The cross beam of a plasma cutting table is a steel tube, 150 x 200 x 8 mm, 2,340 mm long, with 12 mm corner radii. Two size 25 profile rails run along its front, centred 74 mm above and below mid-height. The tube's own face isn't true enough for them. Design the seat that goes between tube and rail; one design serves both places.

- Rail: 2,080 mm long, foot 23 mm wide, sides straight for the first 6 mm.
- Its screws: 35 of M6 x 25, 60 mm apart, with 13 mm of their length inside the rail.
- Guide blocks pass 5.5 mm above the rail's seat.

The rails carry a 64 kg torch station, whose weight acts across them, down the beam's face. The machine has to place the torch within 0.3 mm over a sheet. The beam is stress-relieved before any rail goes on. 80 pieces a year.

The rail needs a straight seat and something to rest on. A flat bar of S235 is welded along the tube, and its face is milled only after the beam has been welded and relieved, so the distortion is cut away.

Milling leaves 6 mm under the rail and a shoulder 2 mm high along the lower edge. The rail is pushed against this shoulder, which sets its line and takes its share of the weight, 64 x 9.81 / 2 = 314 N. The shoulder bears on the straight part of the rail's side and stays 3.5 mm below the blocks.

The width is 28 mm. Centred at 74 mm, the pad then ends at 88 mm, just where the tube's corner begins to curve. Its length of 2,090 mm gives 5 mm beyond the rail at each end.

The screws reach 12 mm past the rail: 6 mm in the pad and 6 mm in the tube's wall. Both are tapped together.

CAD program (build123d, mm):

```python
"""Rail pad, the seat of a size 25 rail. The rail lies on z = 0 and z points away from the tube; -y is down on the beam, where the shoulder stands."""

from build123d import *

X, Y, Z = Vector(1, 0, 0), Vector(0, 1, 0), Vector(0, 0, 1)
CUT = Mode.SUBTRACT


def frame(origin, z, x=None):
    """A place whose z axis points along z."""
    return Location(Plane(origin, x_dir=x or (Y if abs(z.X) > 0.9 else X), z_dir=z))


def spots(way, xs, ys, zs):
    """A grid of places on a face that looks along way."""
    xs, ys, zs = ([v] if isinstance(v, (int, float)) else v for v in (xs, ys, zs))
    return [frame((x, y, z), way) for x in xs for y in ys for z in zs]


def row(count, pitch, middle=0):
    return [middle + (k - (count - 1) / 2) * pitch for k in range(count)]


def within(frames, places):
    return [f * p for f in frames for p in places]


def raised(places, height):
    return within(places, [Pos(0, 0, height)])


RAIL_W = 23
RAIL_PITCH = 60
SHOULDER = 2
Y_RAIL_L = 2080
RAIL_PAD_W = 28
RAIL_PAD_T = 6
RAIL_PAD_L = Y_RAIL_L + 10


def block(xs, ys, zs, mode=Mode.ADD):
    """A box between pairs of coordinates; a single number is a width about zero."""
    spans = [(-v / 2, v / 2) if isinstance(v, (int, float)) else sorted(v) for v in (xs, ys, zs)]
    with Locations(tuple(sum(s) / 2 for s in spans)):
        Box(*(b - a for a, b in spans), mode=mode)


def rod(d, z0, z1, at=(Pos(),), mode=Mode.ADD):
    """A cylinder on the z axis of each place."""
    with Locations(*raised(at, (z0 + z1) / 2)):
        Cylinder(d / 2, abs(z1 - z0), mode=mode)


def drill(at, d, depth):
    rod(d, -depth, 0, at, CUT)


def rail_holes(length):
    return spots(Z, row(int((length - 30) // RAIL_PITCH) + 1, RAIL_PITCH), 0, 0)


with BuildPart() as part:
    block(RAIL_PAD_L, RAIL_PAD_W, (-RAIL_PAD_T, SHOULDER))
    block(RAIL_PAD_L, (-RAIL_W / 2, RAIL_PAD_W), (0, SHOULDER), CUT)
    drill(rail_holes(Y_RAIL_L), 6, RAIL_PAD_T)

result = part.part
```
